All lines from the host enter the robot through a panel low on its front. Design that panel with the box's two sides; separate plates close it above and below. Positions are x/y in mm, x from the middle, seen from the front, y from the base's top.

- Five 10 mm vacuum ports: x -58.5, y 18.5 to 118.5, 25 apart
- Two switch frames, 31.5 square: -26.5/118.5 and 24/118.5
- 80-way plug, 11 x 71.5: 18.5/51.25
- 6-way plug, 14.5 x 10: 47.5/81
- 15-way plug, 21.5 x 34: 47/34.5, notches for its latch 11.5 wide, 5.5 above and 1.5 below
- Circuit board behind, M2.5 at x -39.5 and 18.5, y 7 and 95.5

Both power plugs have snap wings 2 mm out at each side. The panel's face is 152 mm from the robot's axis. The round cover, 122.5 mm in radius, has a window 148 wide and 144.5 high. Hands push the plugs; cleaners use alcohol. 300 a year.

One sheet makes the front and both sides, so the box has no seam at its upright front edges. It is 2 mm stainless 304, laser-cut in the flat and bent back twice. Bare stainless stands up to alcohol and to plugs that scrape it, and the closing plates can be welded in.

The box is 142 mm wide and 141 mm high, which leaves 3 mm beside it in the cover's window and 3.5 mm above. The sides are 53 mm deep and end 99 mm from the robot's axis. At x 71 the cover's surface lies at √(122.5² - 71²) = 99.8 mm, so they just reach it.

Each rectangular opening is 0.4 mm larger than its connector or frame. The power plugs' openings also have steps for the snap wings, and the 15-way one has notches for its latch. The board's four screws are countersunk flush.

The vacuum ports' edges are only 3.5 mm from a bend, which would pull them oval, so these holes are drilled after bending.

The model, in OpenSCAD:

```openscad
// Connector box. The panel, with both sides bent back; roof and floor are welded in.

$fn = 96;
eps = 0.01;

CLEAR = [[2.5, 2.9], [3, 3.4], [4, 4.5], [5, 5.5], [6, 6.6]];
COUNTERSINK = 2.24;  // ISO 10642 head, in thread diameters
BOX_W = 142;
BOX_H = 141;
BOX_T = 2;
BOX_DEPTH = 53;
PANEL_PLAY = 0.4;
WING = 2;
LATCH = [11.5, 5.5, 1.5];
SWITCHES = [[-26.5, 118.5], [24, 118.5]];
SWITCH_CUT = 31.5;
PORTS = [for (k = [0:4]) [-58.5, 118.5 - 25 * k]];  // the inlet takes 6 x 4 tube; four spare ports are plugged
PORT_D = 10;
BOARD_SCREWS = [for (x = [-39.5, 18.5], y = [7, 95.5]) [x, y]];
SIGNAL_AT = [18.5, 51.25];
SIGNAL = [11, 71.5];
AUX_AT = [47.5, 81];
AUX = [14.5, 10];
POWER_AT = [47, 34.5];
POWER = [21.5, 34];

// Holes go down from the front of the panel, z = 0.
module drill(d, depth, mouths) {
    for (mouth = mouths)
        translate([mouth[0], mouth[1], -depth - eps])
            cylinder(d = d, h = depth + 2 * eps);
}

module countersink(m, depth, mouths) {
    head = (COUNTERSINK - 1) * m / 2;
    drill(lookup(m, CLEAR), depth, mouths);
    for (mouth = mouths)
        translate([mouth[0], mouth[1], -head])
            cylinder(r1 = m / 2, r2 = COUNTERSINK * m / 2 + eps, h = head + eps);
}

// A block from bottom to top, with its two upper corners rounded.
module arch(w, bottom, top, r) {
    hull() {
        for (side = [-1, 1])
            translate([side * (w / 2 - r), top - r])
                circle(r);
        translate([-w / 2, bottom])
            square([w, top - r - bottom]);
    }
}

module section() {
    difference() {
        arch(BOX_W, -BOX_DEPTH, 0, 2 * BOX_T);
        arch(BOX_W - 2 * BOX_T, -BOX_DEPTH - eps, -BOX_T, BOX_T);
    }
}

module cutouts() {
    play = [PANEL_PLAY, PANEL_PLAY];
    for (at = SWITCHES)
        translate(at)
            square([SWITCH_CUT, SWITCH_CUT] + play, center = true);
    translate(SIGNAL_AT)
        square(SIGNAL + play, center = true);
    translate(AUX_AT) {
        square(AUX + play, center = true);
        square([AUX[0] + 2 * WING + PANEL_PLAY, AUX[1] - 2], center = true);
    }
    translate(POWER_AT) {
        square(POWER + play, center = true);
        // room for the housings' wings and the plug's latch
        square([POWER[0] + 2 * WING + PANEL_PLAY, POWER[1] - 8], center = true);
        translate([-LATCH[0] / 2, -POWER[1] / 2 - LATCH[2]])
            square([LATCH[0], POWER[1] + LATCH[1] + LATCH[2]]);
    }
}

difference() {
    translate([0, BOX_H, 0])
        rotate([90, 0, 0])
            linear_extrude(BOX_H)
                section();
    drill(PORT_D, BOX_T, PORTS);
    countersink(2.5, BOX_T, BOARD_SCREWS);
    translate([0, 0, -BOX_T - eps])
        linear_extrude(BOX_T + 2 * eps)
            cutouts();
}
```
